A fixed steel tube leads a robot's cables up through its turning column. The column turns 170° each way, and the loose bundle, about 25 mm thick, twists and rubs at both ends of the tube. Line these mouths so that the jackets last.

Depths are from the tube's end face. The bore is 50 mm, cut from hollow bar and not finished, with a 0.5 mm chamfer. Each mouth has a groove, 51 mm in diameter, from 10.8 to 15 mm deep. Outside the upper mouth there is a 64 mm hole round the tube, and plenty of height. The tube is 60 mm outside, and is pushed up through a 60 mm lip seal with its linings already in. Keep at least 40 mm open for the plugs. The lining must stay put from 0 to 45 °C, with no tool needed inside the tube. Two go into each robot, 800 a year.

Acetal is smooth, wears the cable jackets little and turns quickly from rod. Its weakness here is the cold. From 20 to 0 °C it shrinks about 0.1 mm more than steel over 50 mm, and that is all the interference of its 50.1 mm shank. An unfinished bore makes the press less certain still.

So a bead does the holding. It is 50.7 mm across and stands behind a tapered nose that starts at 49.1 mm. The bush is pushed in with a small arbor press until the bead snaps into the groove, its back edge 11 mm below the flange. Squeezing the bead by 0.7 mm takes well over 1 kN, too much for a hand.

In an unfinished bore the bead may not hold. Unfinished hollow bar can be up to about 1 mm off size, and a bore of 50.7 mm leaves the bead nothing to catch on. So the tube's designer is asked for bar with a bore of 45 to 48 mm, and for mouths turned to 50 to 50.1 mm, 17 mm deep, in the setting that cuts the grooves. Even 1 mm off size, such bar leaves metal to turn and is no narrower than the bush. The bush is drawn for these mouths: in the widest, its bead stands 0.6 mm over the bore, and still 0.5 mm at 0 °C. No bushes are made until the tube is changed. The bush reaches 16 mm in, so its nose stays 1 mm clear of the step that this leaves, and the step doesn't stand out into the cables' way. A 58 mm flange, 4 thick, stops the bush at the tube's end and clears the 64 mm hole by 3 mm all round. It also stays 1 mm within the tube's outside all round, so that it passes the seal.

The bore is 44 mm. Its outer mouth has a 5.5 mm radius, so the cables bear on a round lip where they leave the tube.

CAD program (build123d, mm):

```python
"""J1 tube bush."""

import math
from collections import namedtuple
from build123d import *

def turned(points, at, angle):
    """Points or circles, turned about the origin and then moved."""
    c, s = math.cos(math.radians(angle)), math.sin(math.radians(angle))
    return [(at[0] + u * c - v * s, at[1] + u * s + v * c, *rest) for u, v, *rest in points]


LEAD = 0.5  # lead-in chamfers
J1_TUBE_BORE = 50  # at the tube's mouths, which are still to be turned to 50 to 50.1
BUSH_PRESS = 0.1
J1_BUSH_L = 16
BEAD_H = 0.3
BEAD_L = 5


def arcs(circles):
    """For each circle of an outline: where its arc starts, its middle, and where it ends."""
    normals = []
    for (u, v, r), (u2, v2, r2) in zip(circles, circles[1:] + circles[:1]):
        normals.append(math.atan2(v2 - v, u2 - u) - math.acos((r - r2) / math.hypot(u2 - u, v2 - v)))
    out = []
    for (u, v, r), a, b in zip(circles, normals[-1:] + normals, normals):
        turn = (b - a) % math.tau if r > 0 else -((a - b) % math.tau)
        out.append([(u + r * math.cos(t), v + r * math.sin(t)) for t in (a, a + turn / 2, b)])
    return out


def outline(circles, plane=Plane.XY):
    corners = arcs(circles)
    with BuildSketch() as sketch:
        with BuildLine():
            for arc, following in zip(corners, corners[1:] + corners[:1]):
                ThreePointArc(*arc)
                Line(arc[2], following[0])
        make_face()
    return plane * sketch.face()


def profile(points, plane=Plane.XZ):
    """A closed polyline; a third number rounds that corner."""
    with BuildSketch() as sketch:
        with BuildLine():
            Polyline(*[p[:2] for p in points], close=True)
        make_face()
        for u, v, r in (p for p in points if len(p) == 3):
            fillet(sketch.vertices().sort_by_distance((u, v, 0))[0], r)
    return plane * sketch.face()


def at_y(y):
    """The plane of (x, z) outlines at that y; its normal is -y."""
    return Plane.XZ.offset(-y)


def spun(points, seam=0):
    """An (r, z) profile revolved about z."""
    with BuildPart() as body:
        revolve(Rot(0, 0, seam) * profile(points), Axis.Z)
    return body.part


def spot(side, at, level):
    """A point from its level along a side's axis and its two other coordinates, in the order x, y, z."""
    point = list(at)
    point.insert("XYZ".index(side[1]), level)
    return Vector(*point)


def outward(side):
    return spot(side, (0, 0), int(side[0] + "1"))


def seat(side, at, level, turn=0):
    """A place on a side of a piece: z points out of the piece, x along the first of the two other axes."""
    return Location(Plane(spot(side, at, level), x_dir=spot(side, turned([(1, 0)], (0, 0), turn)[0], 0), z_dir=outward(side)))


def prism(axis, circles, start, end, edge=0):
    """An outline drawn along an axis, with both ends' edges rounded."""
    plane = {"X": Plane.YZ.offset(start), "Y": at_y(start), "Z": Plane.XY.offset(start)}[axis]
    with BuildPart() as block:
        extrude(outline(circles, plane), amount=abs(end - start), dir=spot("+" + axis, (0, 0), math.copysign(1, end - start)))
        if edge:
            ends = block.faces().sort_by(Axis((0, 0, 0), outward("+" + axis)))
            fillet(ends[0].edges() + ends[-1].edges(), edge)
    return block.part


Pocket = namedtuple("Pocket", "side circles top floor")
Bore = namedtuple("Bore", "side at d top floor lead", defaults=[None])  # one with a lead, even of 0, is a fit
Tapped = namedtuple("Tapped", "side points d top depth pitch", defaults=[0])
Spotfaced = namedtuple("Spotfaced", "side points d top floor")
PITCH = {3: 0.5, 4: 0.7, 5: 0.8, 6: 1, 8: 1.25, 10: 1.5, 12: 1.75, 16: 2}
RUNOUT = 2.5  # pitches drilled past a thread


def tap_drill(cut):
    return round(cut.d - (cut.pitch or PITCH[cut.d]) + 0.01, 1)


def machine(cuts):
    """Takes the features off the part that is being built."""
    for cut in cuts.values():
        if isinstance(cut, Pocket):
            add(prism(cut.side[1], cut.circles, cut.floor, cut.top), mode=Mode.SUBTRACT)
        elif isinstance(cut, Bore):
            r, depth = cut.d / 2, abs(cut.top - cut.floor)
            mouth = [(r, -cut.lead), (r + cut.lead, 0)] if cut.lead else [(r, 0)]
            with Locations(seat(cut.side, cut.at, cut.top)):
                add(spun([(0, 0), (0, -depth), (r, -depth), *mouth]), mode=Mode.SUBTRACT)
        else:
            r, depth = cut.d / 2, abs(cut.top - cut.floor) if isinstance(cut, Spotfaced) else cut.depth
            end = [(0, -depth)]
            if isinstance(cut, Tapped):
                core, low = tap_drill(cut) / 2, -depth - RUNOUT * (cut.pitch or PITCH[cut.d])
                end = [(0, low), (core, low), (core, -depth)]
            with Locations([seat(cut.side, p, cut.top) for p in cut.points]):
                add(spun([(0, 0), *end, (r, -depth), (r, 0)]), mode=Mode.SUBTRACT)


Round = namedtuple("Round", "outside inside cuts")


def bush(d, wall, flange, length):
    """Lines a tube's mouth, so that the wires bear on a rounded lip; the flange lies on z = 0."""
    r, bore, lip = (d + BUSH_PRESS) / 2, d / 2 - wall, wall + 1
    catch = BEAD_L - length
    bead = [(r - LEAD, -length), (r + BEAD_H, catch - 1), (r + BEAD_H, catch), (r, catch)]
    return Round([*bead, (r, 0), (flange / 2, 0), (flange / 2, lip)], [(bore + LEAD, -length), (bore, LEAD - length), (bore, lip, 2 * wall - 0.5)], {})


J1_BUSH = bush(J1_TUBE_BORE, 3, 58, J1_BUSH_L)
piece = J1_BUSH

with BuildPart() as part:
    revolve(profile([*piece.outside, *piece.inside[::-1]], Plane.YZ), Axis.Z)
    machine(piece.cuts)

result = part.part
```
